Datum: front joint face and shaft axis; z backwards, angles seen from behind.

- Rear housing of a servo motor: holds brake, rear bearing and encoder.
- Front: enters a 55 mm bore, up to 3.5 deep, past an O-ring; 2 mm dowel, 3 proud, on a 62 circle at -59°.
- Brake: 50.4 across, back face at z 34.5, three M3 screws from behind on a 34 circle from 10°. Torque 2.4 N m. Behind its back face a 26 mm collar, 1.8 long, centres it in the bearing's bore and, through a 0.2 shim, stops the bearing.
- Bearing 26 x 8, rear face at z 44.5: 51 N radial, 188 N rearward. Retainer: three M3 on a 34 circle from 90°.
- Encoder base: 44 across, shifts 0.4 each way; three M3 on a 37.2 circle from 50°.
- On a 62 circle: four M3 through screws from 59°, four M3 cover screws from 31°.
- Encoder cover: eight-sided inside, 53.2 across the flats, 48.8 across the diagonals, corners 6 in radius; its gasket seals on the face at z 44.5.
- Corners: clear for the motor's M5 mounting screws, on a 70 circle from 45°, put in from behind.
- Brake connector: seat 30.1 above the axis, 9 right, z 9.8, turned 12° clockwise from above; 7 mm stem, 1.5 mm O-ring; M2 screws at (6.5, -5.8), (-4.7, 5.8), its x left, y back.
- Room 62 square; water jets. 30,000 a year.

Brake, bearing and spigot must share one axis, so the A380 die-casting gets all three turned in one chucking. The brake sits on a machined face at z 34.5. Right behind it the 26 mm bearing bore runs through to the rear face, in a hub with a 3 mm wall.

The brake's room stays as cast. It is 52.4 across at the mouth and narrows by 1° of draft, which still leaves the brake about 0.3 mm a side at its seat. Three 7.5 mm bosses back up the brake screws.

At the rear, a 1.5 mm rim centres the cover, and its inside is turned to 44.8 so that the encoder's base can move 0.4 mm each way. The cover screws' threads are blind, 7 deep.

The connector's flat is milled about 0.2 mm above the skin, which gives its blind M2 holes some wall. A 60° countersink leads its O-ring in.

The part in CadQuery (millimetres):

```python
"""Brake housing, drawn from the brief's datum.

Names that end in _AT, and the 80.3 in BRAKE_PLUG, count from the motor's mounting face, 70.5 ahead of that datum.
"""

import cadquery as cq
from math import cos, radians, sin, tan

SQUARE = 60
RELIEF, RELIEF_R, EDGE_R = 19.5, 4.5, 1  # the corners make way for the mounting screws
HOUSING_AT = 70.5
COVER_AT = 115
HOUSING_L = COVER_AT - HOUSING_AT
TIE_R, TIE_ANGLE, EAR_ANGLE = 31, 59, 31
DRAFT, STOCK, GATE_STOCK = 0.5, 0.5, 1  # draft of the skin; machining stock, and that of the gated face
M2 = 2
M3 = 3
M3_CLEAR = 3.4
M2_TAP, BLIND_THREAD_L, BLIND_DEPTH = 1.6, 2.8, 3.4  # the connectors' screw holes end inside the wall
LEAD_IN = 0.3
REAR_BEARING = (10, 26, 8)
REAR_SPIGOT_D = 55
SPIGOT_L = 3.5
SPIGOT_PLAY = 0.06
DOWEL_D, DOWEL_L, DOWEL_IN, DOWEL_PLAY, DOWEL_ANGLE = 2, 8, 5, 0.1, EAR_ANGLE - 90  # a pin in the part ahead clocks the housing
EAR_THREAD_L = 7
BRAKE_SEAT_AT = 105
POST_ANGLE = 10
ROOM_R, ROOM_DRAFT, REAR_WALL_T, REAR_HUB_R, BOSS_D = 26.2, 1, 6.8, 16, 7.5  # inside of the housing
SCREW_R, RETAINER_ANGLE = 17, 90  # circle of the brake's and the retainer's screws
BASE_D = 44
BASE_PLAY = 0.8
RECESS_D = BASE_D + BASE_PLAY
FOOT_R = 18.6
FOOT_ANGLE = 50
ROOM_FLAT, ROOM_DIAGONAL, ROOM_CORNER = 26.6, 24.4, 6  # eight-sided inside
RIM_H = 1.5
RIM_PLAY = 0.1
BRAKE_PLUG, BRAKE_TURN = (-9, 80.3, 30.1), -12
BRAKE_PAD, BRAKE_PAD_X = (20, 20), -8  # a milled pad 0.2 high gives the blind screw holes their wall
BRAKE_SCREWS = [(6.5, -5.8), (-4.7, 5.8)]
BRAKE_STEM_D = 7
STEM_PLAY = 0.2
PORT_GLAND_W = 1.2
PORT_GLAND_L = 2
PORT_LEAD = 0.35


def polar(r, angle):
    return r * cos(radians(angle)), r * sin(radians(angle))


def around(r, count, start):
    return [polar(r, start + k * 360 / count) for k in range(count)]


def level(z):
    """A workplane square to the axis."""
    return cq.Workplane("XY", origin=(0, 0, z))


def seat(place, origin=0, turn=0):
    """The plane that a connector stands on, in a piece whose own origin is at that station."""
    x, station, height = place
    return cq.Plane(origin=(-x, height, station - origin), xDir=(-1, 0, 0), normal=(0, 1, 0)).rotated((0, 0, turn))


def half_section(points):
    """Radius and height of each corner of a round shape."""
    return cq.Workplane("XZ").polyline(points).close()


def body_outline():
    """The square with relieved corners."""
    pitch = 2 * RELIEF + SQUARE / 2
    return (
        cq.Sketch()
        .rect(SQUARE, SQUARE)
        .rarray(pitch, pitch, 2, 2)
        .rect(SQUARE / 2, SQUARE / 2, mode="s")
        .reset()
        .vertices("not (>X or <X or >Y or <Y)")
        .fillet(RELIEF_R)
        .reset()
        .vertices(">X or <X or >Y or <Y")
        .fillet(EDGE_R)
        .reset()
    )


def octagon(grow=0.0):
    """The inside of the encoder cover, grown by an offset."""
    flat, diagonal = 2 * (ROOM_FLAT + grow), 2 * (ROOM_DIAGONAL + grow)
    return (
        cq.Sketch()
        .rect(flat, flat)
        .rect(diagonal, diagonal, angle=45, mode="i")
        .vertices()
        .fillet(ROOM_CORNER + grow)
        .reset()
    )


def housing_casting():
    mouth, floor, hub = -SPIGOT_L - STOCK, HOUSING_L - REAR_WALL_T, BRAKE_SEAT_AT - HOUSING_AT - STOCK
    spigot, bore, deep = REAR_SPIGOT_D / 2 + STOCK, REAR_BEARING[1] / 2 - STOCK, ROOM_R - (floor - mouth) * tan(radians(ROOM_DRAFT))
    body = level(-GATE_STOCK).placeSketch(body_outline()).extrude(HOUSING_L + GATE_STOCK, taper=DRAFT)
    collar = half_section([(0, mouth), (spigot, mouth), (spigot + 0.2, 0), (0, 0)]).revolve()
    rim = level(HOUSING_L).placeSketch(octagon(-RIM_PLAY)).extrude(RIM_H, taper=3)
    pad = (
        level(-GATE_STOCK)
        .center(-BRAKE_PAD_X, BRAKE_PLUG[2] + STOCK - 1)
        .rect(BRAKE_PAD[0], 2)
        .extrude(BRAKE_PAD[1] + GATE_STOCK, taper=DRAFT)
    )
    # the brake's room, the cored bearing seat and the encoder's recess
    room = half_section([
        (0, mouth), (ROOM_R, mouth), (deep, floor - 1), (deep - 1, floor),
        (REAR_HUB_R + 1.3, floor), (REAR_HUB_R + 0.3, floor - 1), (REAR_HUB_R, hub),
        (bore, hub), (bore - 0.6, HOUSING_L + STOCK), (RECESS_D / 2 - STOCK - 0.2, HOUSING_L + STOCK),
        (RECESS_D / 2 - STOCK, HOUSING_L + RIM_H), (0, HOUSING_L + RIM_H),
    ]).revolve()
    boss_l = floor - hub
    boss = cq.Solid.makeCone(BOSS_D / 2, BOSS_D / 2 - boss_l * tan(radians(4)), boss_l, cq.Vector(0, 0, 0), cq.Vector(0, 0, -1))
    bosses = level(floor).pushPoints(around(SCREW_R, 3, POST_ANGLE)).eachpoint(lambda loc: boss.moved(loc), True)
    return body.union(collar).union(rim).union(pad).cut(room).union(bosses)


far, c = SQUARE, LEAD_IN
spigot, bore, hub = (REAR_SPIGOT_D - SPIGOT_PLAY) / 2, REAR_BEARING[1] / 2, BRAKE_SEAT_AT - HOUSING_AT
top = seat(BRAKE_PLUG, HOUSING_AT, BRAKE_TURN)

# joint face and spigot
joint = half_section([
    (0, -SPIGOT_L - 2), (far, -SPIGOT_L - 2), (far, 0), (spigot, 0),
    (spigot, 2 * c - SPIGOT_L), (spigot - c, -SPIGOT_L), (0, -SPIGOT_L),
]).revolve()
# brake seat, bearing bore and encoder recess
seats = half_section([
    (0, hub - 2), (SCREW_R + BOSS_D / 2, hub - 2), (SCREW_R + BOSS_D / 2, hub),
    (bore + c, hub), (bore, hub + c), (bore, HOUSING_L - c), (bore + c, HOUSING_L),
    (RECESS_D / 2, HOUSING_L), (RECESS_D / 2, HOUSING_L + RIM_H - c),
    (RECESS_D / 2 + c, HOUSING_L + RIM_H), (0, HOUSING_L + RIM_H),
]).revolve()
housing = housing_casting().cut(joint).cut(seats)

housing = (
    housing.copyWorkplane(level(HOUSING_L))
    .pushPoints(around(TIE_R, 4, TIE_ANGLE) + around(SCREW_R, 3, POST_ANGLE))
    .hole(M3_CLEAR)
    .pushPoints(around(SCREW_R, 3, RETAINER_ANGLE) + around(FOOT_R, 3, FOOT_ANGLE))
    .hole(M3)
    .pushPoints(around(TIE_R, 4, EAR_ANGLE))
    .hole(M3, EAR_THREAD_L)
)
dowel_hole = (
    level(0)
    .pushPoints([polar(TIE_R, DOWEL_ANGLE)])
    .circle((DOWEL_D + DOWEL_PLAY) / 2)
    .extrude(DOWEL_L - DOWEL_IN + 0.5)
)
housing = housing.cut(dowel_hole)

# seat, window and screw holes of the brake receptacle
housing = housing.cut(cq.Workplane(top).circle(BRAKE_PAD[0]).extrude(1))
gland_d = BRAKE_STEM_D + 2 * PORT_GLAND_W
housing = (
    housing.copyWorkplane(cq.Workplane(top))
    .pushPoints([(0, 0)])
    .hole(gland_d, PORT_GLAND_L)
    # a 60 degree countersink opens the gland wider than its O-ring
    .pushPoints([(0, 0)])
    .cskHole(BRAKE_STEM_D + STEM_PLAY, gland_d + 2 * PORT_LEAD, 60, 10)
    # M2 threads on flat-bottomed tap holes
    .pushPoints(BRAKE_SCREWS)
    .hole(M2, BLIND_THREAD_L)
    .pushPoints(BRAKE_SCREWS)
    .hole(M2_TAP, BLIND_DEPTH)
)

result = housing
```
